- Supports a front corner of a truck's plastic top cover and takes its fixing screw.
- Stands on a level 8 mm steel plate, whose nearest edge is 20 mm from the stay's axis.
- The cover's underside is 88 mm above that plate. There it forms a hollow boss, about 53 mm wide inside.
- An M8 x 20 screw comes down on the axis through 6 mm of washer and cover.
- People lean on the cover: 1,000 N down, 200 N sideways at the top.
- Two per truck, 300 a year; dry indoor use.

The side load governs: 200 N at 88 mm is 17.6 N m at the foot. A 20 mm round bar has a modulus of 785 mm³, so it sees 22 MPa. The downward load adds only 3 MPa. The bar leaves 6 mm of steel round the M8 thread, stays inside the cover's boss, and keeps 10 mm from the plate's edge for its weld.

Sawn S235 bar needs no more than a square cut to 88 mm and one tapped hole. The screw reaches 14 mm into the stay, so the hole is 18 mm deep and the screw cannot bottom before it clamps the cover. The flat top bears the plastic directly.

The part in CadQuery (millimetres):

```python
"""Cover stay."""

import cadquery as cq

SKIN = 3
BOSS_Z = 891
BRIDGE_Z = 800


def stay(foot):
    height = BOSS_Z - SKIN - foot
    return (
        cq.Workplane("XY")
        .circle(20 / 2)
        .extrude(height)
        .faces(">Z")
        .workplane()
        .circle(8 / 2)
        .cutBlind(-18)
    )


result = stay(BRIDGE_Z)
```
